All supplies of a welding robot enter through the back wall of a sheet-metal box, 300 wide and 164 high. Design that wall, 400 a year. It screws to a rim whose opening is 268 x 144, with six M5 threads at 141 to either side of the middle, at mid-height and 72 above and below. It carries two industrial connectors with 35 x 66 cut-outs and four M4 each on 32 x 83, whose locking levers make them 51 wide; an M24 round connector; an M16 gas union; and a 400 A welding socket, 30 across, with a 4 mm peg 20 above its centre that stops it turning. Nuts go on from inside. One of the industrial connectors carries 220 V to the motors. Two backup cells, either of which can hold the motors' encoder counts while the supply is off, sit in the box behind the wall's upper left, and have to be changed before they run down. Plugs are pulled by hand, among dust and spatter.

Everything on this wall is a hole, so it is a flat laser-cut blank of 2 mm DC01, powder coated black. One cutting pass makes all the openings, with no later drilling.

The two large connectors stand side by side near the middle, 86 mm apart. With levers 51 mm wide that leaves 35 mm between them for fingers. The round connector and the welding socket go one above the other on the right, and the gas union sits low on the left. Each keeps its nut inside the rim's opening; the round connector's nut comes closest, within 1 mm of the upper edge.

The welding socket's hole is 30.4 mm, with a 4.4 mm hole above it for the peg, so a quarter turn of the plug cannot spin the socket. Six 5.5 mm holes match the rim. There is also a 50 x 90 mm window at upper left, for changing the cells. Left open, it lets spatter fly in on the cells, and a hand can reach the back of the nearer industrial connector, which is the one with 220 V and whose cut-out begins 20.5 mm from the window. So the plate has four M3 threads, 29 mm to either side of the window's centre and 40 mm above and below it, cut as 2.5 mm holes in the same pass and tapped after coating. They hold a lid of 2 mm sheet, 68 x 102 mm, on a gasket, which is opened only with the supply off. The cells are then changed one at a time, so that the other keeps the encoder counts. The lid is a piece of its own, asked of the box's designer with four 3.4 mm holes on 58 x 80 mm, and the robot is not switched on without it. Its edge stays 3.5 mm clear of the nearer connector's lever.

The part in CadQuery (millimetres):

```python
"""Connector plate. It stands upright with its outer face at y = -220, looking to -Y; the middle of its width is x = 0, its mid-height z = 98."""

import cadquery as cq


def grid(us, vs):
    return [(u, v) for v in vs for u in us]


CLEAR = {3: 3.4, 4: 4.5, 5: 5.5, 6: 6.6, 8: 9, 10: 11, 12: 13.5, 16: 18}
BASE_W = 300
BOX_BACK = -220
BOX_LOW = 16
BOX_HIGH = 180
BOX_T = 2
BOX_PLATE_SCREWS = grid((-141, 141), (26, 98, 170))
SOCKETS, SOCKET_HOLES = [(-38, 95), (48, 95)], grid((-16, 16), (-41.5, 41.5))  # size 10 B industrial connectors
BOX_WINDOW, ROUND_SOCKET_AT, GAS_UNION_AT = (-126, -76, 74, 164), (110, 152), (-108, 48)
LID_SCREWS, LID_CORE_D = grid((-130, -72), (79, 159)), 2.5  # for the window's lid: cut with the rest, and tapped M3 after coating
WELD_INLET_AT, INLET_D, INLET_PEG, INLET_PEG_D = (106, 54), 30, (0, 20), 4


def shifted(places, by):
    return [(u + by[0], v + by[1]) for u, v in places]


SOCKET_SCREWS = [at for socket in SOCKETS for at in shifted(SOCKET_HOLES, socket)]

outer_face = cq.Workplane("XZ", origin=(0, BOX_BACK, 0))

# The window and the two connector openings
u0, u1, v0, v1 = BOX_WINDOW
openings = (
    outer_face
    .pushPoints([((u0 + u1) / 2, (v0 + v1) / 2)]).rect(u1 - u0, v1 - v0)
    .pushPoints(SOCKETS).rect(35, 66)
    .extrude(-BOX_T)
    .edges("|Y").fillet(3)
)

result = (
    outer_face
    .pushPoints([(0, (BOX_LOW + BOX_HIGH) / 2)]).rect(BASE_W, BOX_HIGH - BOX_LOW)
    .extrude(-BOX_T)
    .edges("|Y").fillet(4)
    .cut(openings)
    .pushPoints([ROUND_SOCKET_AT]).hole(24.4)
    .pushPoints([GAS_UNION_AT]).hole(16.4)
    .pushPoints([WELD_INLET_AT]).hole(INLET_D + 0.4)
    .pushPoints(shifted([INLET_PEG], WELD_INLET_AT)).hole(INLET_PEG_D + 0.4)
    .pushPoints(BOX_PLATE_SCREWS).hole(CLEAR[5])
    .pushPoints(SOCKET_SCREWS).hole(CLEAR[4])
    .pushPoints(LID_SCREWS).hole(LID_CORE_D)
)
```
